A canvas sleeve hides each front leg of a ride-on elephant, and a level hoop of 8 mm rod holds the sleeve's top open. Design the piece that carries this hoop on the leg. The leg is two upright 34 mm tubes, 27 mm ahead of and 27 mm behind the leg's centre. The hoop's centreline has a radius of 204 mm, and its middle lies 54 mm from the leg's centre toward the machine's midline. The canvas lies against the hoop's outside, at 208 mm radius, and nothing may press into it. Allow for somebody leaning on the hoop with 100 N where it is held. Forty are needed a year, for outdoor use.

A single straight rod can touch both tubes and reach the hoop at front and rear, so I need no bends or brackets. It runs fore and aft under the hoop, along the tubes' inner side. There it passes 32 mm from the hoop's middle; on the outer side it would be 76 mm, and the hoop would hang lopsided.

I take 10 mm S235 rod, sawn square and welded at all four crossings. From tube to hoop is a lever of 174 mm, so 100 N gives 17.4 N m and 178 MPa. An 8 mm rod would see about 346 MPa, above its yield. The length is 405 mm, which takes each end 1 mm past the hoop's centreline: enough to weld under, and still inside the canvas.

CAD program (build123d, mm):

```python
"""Front thigh stay."""

import math
from build123d import *

def sin(angle):
    return math.sin(math.radians(angle))


def cos(angle):
    return math.cos(math.radians(angle))


BELLY_Z = 600
CUFF_R = 208
FRONT_THIGH = (-54, CUFF_R, 0, 0, BELLY_Z - 45)


def round_stock(d, wall=0):
    return {"type": "tube", "d": d, "wall": wall} if wall else {"type": "round", "d": d}


BEAM_W = 60
POST_D = 34
ROD_D = 8
FOOT_HOOP_R = CUFF_R - ROD_D / 2
THIGH_STAY_D = 10
THIGH_STAY, BESIDE_POST = round_stock(THIGH_STAY_D), (POST_D + THIGH_STAY_D) / 2


def profile(stock):
    with BuildSketch() as section:
        wall = stock.get("wall")
        if "d" in stock:
            Circle(stock["d"] / 2)
            if wall:
                Circle(stock["d"] / 2 - wall, mode=Mode.SUBTRACT)
        elif stock["type"] == "box":
            RectangleRounded(stock["w"], stock["h"], stock["r"])
            RectangleRounded(stock["w"] - 2 * wall, stock["h"] - 2 * wall, stock["r"] - wall, mode=Mode.SUBTRACT)
        else:
            Rectangle(stock["w"], wall, align=Align.MIN)
            Rectangle(wall, stock["h"], align=Align.MIN)
    return section.sketch


def sawn(stock, start, end, start_mitre=0, end_mitre=0):
    """A length along z. A mitre moves the cut by its tangent times x."""
    with BuildPart() as length:
        extrude(Pos(0, 0, start - BEAM_W) * profile(stock), end - start + 2 * BEAM_W)
        split(bisect_by=Plane((0, 0, start), z_dir=(-sin(start_mitre), 0, cos(start_mitre))))
        split(bisect_by=Plane((0, 0, end), z_dir=(sin(end_mitre), 0, -cos(end_mitre))))
    return length.part


half = math.sqrt(FOOT_HOOP_R**2 - (FRONT_THIGH[0] + BESIDE_POST) ** 2) + 1

result = sawn(THIGH_STAY, -half, half)
```
